Job: close the back of a centrifugal fan's spiral housing and carry its motor. Needed: 800 a year.

Datum: motor axis, with y up and x toward the outlet side.
- The housing's 2 mm wrap is welded to the front face. Its inner face runs at x = 215, y = -195 and x = -175, with corner radii of 200 and 185. Above y = -5 on the -x side it curls inward, with a radius of 163, to a top at y = 158, then dips to a tongue and rises at x = 95. A flange lies across the top at y = 230, open from x = 95 to 215 for the outlet.
- Motor: 102 across, four M5 on a 58 circle at 45°, a rear boss 24 across and 13 long. Motor and wheel weigh 4.5 kg, overhang forward, and turn at 2750 rpm.
- The motor's 6.4 mm lead is fixed to the side of the boss and leaves toward -x. It must be tied down at x = -100 and -191.
- A cabinet seam runs upright at x = 60, 13 behind the front face.
- Air at 750 Pa inside, 10 to 35 °C.

The motor hangs out from this plate and turns at 2750 / 60 = 46 Hz, so the plate must not rock near that. With 4 mm I estimate over 80 Hz, still to be tested. Stiffness falls with the cube of thickness, so 3 mm would bring it to about 52 Hz, too close.

Aluminium 5052 welds well and keeps the fan light. The plate is flat, so laser cutting does everything.

On the bottom, the outlet side and the -x side up to y = -5 the outline runs 8 mm outside the wrap's inner face. That leaves a 6 mm ledge for the weld. Higher up on the -x side the wrap curls away, and the plate's edge runs straight on to the flange.

The boss gets a 24.5 mm hole. The lead can't be unplugged from it, so a notch 10 wide runs from the hole to 42 mm from the axis and lets the lead's root through. The motor's body reaches 51 mm and covers the notch again. Two 4 mm holes take the first cable tie. A tab beyond the edge takes the second, and its wider head keeps the tie from slipping off.

CAD program (FreeCAD, mm):

```python
"""Scroll back. The motor's lead is threaded first, and its root passes through the notch with the boss. The stator covers the notch."""

import math
import FreeCAD as App
import Part
from FreeCAD import Vector

CLEAR = {3: 3.4, 4: 4.5, 5: 5.5, 6: 6.6, 8: 9}  # ISO 273, medium
NECK = 230
SCROLL_T = 4  # of its sides: the motor rocks on the back at over 80 Hz, and turns at 46
SCROLL = (215, 195, 175, 158)  # from the axis to the wrap: outlet side, bottom, far side, top
SCROLL_R = (200, 185, 163, 150)
SCROLL_LAND = 8
TIE_TAB, TIE_TAB_HEAD, TIE_EYE, TIE_EYES_X = (16, 10), (6, 16), 4, -100  # for the motor's lead
MOTOR_PCD = 58
MOTOR_BOSS = (24, 13)
LEAD_NOTCH = (42, 10)  # reach from the axis, and width


def polar(radius, angle):
    return radius * math.cos(math.radians(angle)), radius * math.sin(math.radians(angle))


def circle_of(pcd, count, start):
    return [polar(pcd / 2, start + 360 * k / count) for k in range(count)]


def holes(spots, d, depth):
    return [Part.makeCylinder(d / 2, depth, Vector(x, y, 0)) for x, y in spots]


def plate(size, t, radius=2):
    box = Part.makeBox(size[0], size[1], t, Vector(-size[0] / 2, -size[1] / 2, 0))
    return box.makeFillet(radius, [e for e in box.Edges if e.BoundBox.ZLength > t / 2])


MOTOR_SPOTS = circle_of(MOTOR_PCD, 4, 45)
TIE_TAB_X = -SCROLL[2] - SCROLL_LAND - TIE_TAB[0] / 2


def scroll_side():
    near, bottom, far = (size + SCROLL_LAND for size in SCROLL[:3])
    near_r, far_r = (radius + SCROLL_LAND for radius in SCROLL_R[:2])
    far_mid = Vector(-far + far_r, -bottom + far_r, 0) + Vector(*polar(far_r, 225), 0)
    near_mid = Vector(near - near_r, -bottom + near_r, 0) + Vector(*polar(near_r, 315), 0)
    p1 = Vector(near, NECK, 0)
    p2 = Vector(-far, NECK, 0)
    p3 = Vector(-far, -bottom + far_r, 0)
    p4 = Vector(-far + far_r, -bottom, 0)
    p5 = Vector(near - near_r, -bottom, 0)
    p6 = Vector(near, -bottom + near_r, 0)
    outline = Part.Wire([
        Part.LineSegment(p1, p2).toShape(),
        Part.LineSegment(p2, p3).toShape(),
        Part.Arc(p3, far_mid, p4).toShape(),
        Part.LineSegment(p4, p5).toShape(),
        Part.Arc(p5, near_mid, p6).toShape(),
        Part.LineSegment(p6, p1).toShape(),
    ])
    return Part.Face(outline).extrude(Vector(0, 0, SCROLL_T))


tab_end = TIE_TAB_X - TIE_TAB[0] / 2
tab = Part.makeBox(-tab_end, TIE_TAB[1], SCROLL_T, Vector(tab_end, -TIE_TAB[1] / 2, 0))
head = plate(TIE_TAB_HEAD, SCROLL_T).translated(Vector(TIE_TAB_X - (TIE_TAB[0] + TIE_TAB_HEAD[0]) / 2, 0, 0))
part = scroll_side().multiFuse([tab, head]).removeSplitter()

cuts = holes([(TIE_EYES_X, -TIE_TAB[1] / 2), (TIE_EYES_X, TIE_TAB[1] / 2)], TIE_EYE, SCROLL_T)
notch_x = -LEAD_NOTCH[0] + LEAD_NOTCH[1] / 2
boss = Part.makeCylinder((MOTOR_BOSS[0] + 0.5) / 2, SCROLL_T)
notch = Part.makeBox(-notch_x, LEAD_NOTCH[1], SCROLL_T, Vector(notch_x, -LEAD_NOTCH[1] / 2, 0))
notch_end = Part.makeCylinder(LEAD_NOTCH[1] / 2, SCROLL_T, Vector(notch_x, 0, 0))
cuts.append(boss.multiFuse([notch, notch_end]).removeSplitter())
cuts += holes(MOTOR_SPOTS, CLEAR[5], SCROLL_T)

result = part.cut(cuts).removeSplitter()
Part.show(result)
```
